Sonar arrays and a mast are bolted through the wall of an aluminium tube by M12 x 1 stems, with the nut inside. A nut cannot sit squarely on a round bore, so it needs a seat.

1. Tube: aluminium 6061-T6, with a bore of 89 mm radius.
2. The stem points at the tube's axis and ends 11.6 mm inside the bore's surface.
3. The nut is 18 mm across flats and 6 mm high, and needs its full thread.
4. Tightening torque is 10 Nm, or about 4 kN of pull.
5. It is fitted by hand, 55 to 65 mm in from an open end of the tube.
6. Dry air, 250 pieces yearly.

One side must be flat for the nut and the other must match the bore. I turn a ring from 6061-T6, the tube's own alloy, so the two do not corrode each other. A ball mill then rounds its back to 89 mm radius.

The ring is 24 mm across with a 12.5 mm hole, which gives the stem 0.25 mm all round. It is 4 mm thick at the crown of its back and falls to 3.2 mm at the sides. Washer and nut take 10 mm of the 11.6 mm available, so the stem still stands 1.6 mm out of the nut.

Under the nut, 4 kN on about 130 mm² is some 31 MPa. The back spreads it over 330 mm² of the tube, about 12 MPa.

It needs no key, but it must be set in line with the bore before the nut is tightened. If it sits askew it bears on two spots of its rim, and the nut will not pull it straight: at 4 kN the rounded back gives only about 3 Nm of turning, while friction at the rim, with a coefficient of 0.2, holds it with nearly 10 Nm. The fitter turns it with a finger until it no longer rocks, and holds it there while the nut is run up. Once in line it stays: the nut drags it with some 6 Nm, and friction on the tube alone holds with 7 Nm.

CAD program (build123d, mm):

```python
"""Stem washer."""

from functools import cache
from math import hypot
from build123d import *

TUBE_R = 89  # bore of the tube
STEM_PORT = (24, 94.4, 12.5, None)
STEM_WASHER_T = 4


def section(outside, inside=None, plane=Plane.XY):
    """Half section of a turned piece: about X on Plane.XY, about Z on Plane.ZX."""
    inside = inside or [(outside[0][0], 0), (outside[-1][0], 0)]
    with BuildSketch(plane) as sketch:
        with BuildLine():
            for a, b in [*zip(outside, outside[1:]), *zip(inside, inside[1:]), (outside[0], inside[0][:2]), (outside[-1], inside[-1][:2])]:
                if len(b) == 3:
                    RadiusArc(a[:2], b[:2], b[2])
                elif hypot(a[0] - b[0], a[1] - b[1]) > 1e-6:
                    Line(a[:2], b)
        make_face()
    return sketch.sketch


def band(start, end, r0, r1, plane=Plane.XY):
    """Section of a plain ring or groove."""
    return section([(start, r1), (end, r1)], [(start, r0), (end, r0)], plane)


@cache
def make_stem_washer():
    """Lies in the tube's bore, and gives a stem's nut a flat seat."""
    with BuildPart() as washer:
        revolve(band(0, STEM_WASHER_T + 1, STEM_PORT[2] / 2, STEM_PORT[0] / 2, Plane.ZX), Axis.Z)
        with Locations(Pos(0, 0, STEM_WASHER_T - TUBE_R) * Rot(0, 90, 0)):
            Cylinder(TUBE_R, 2 * STEM_PORT[0], rotation=(0, 0, 90), mode=Mode.INTERSECT)
    return washer.part


result = make_stem_washer()
```
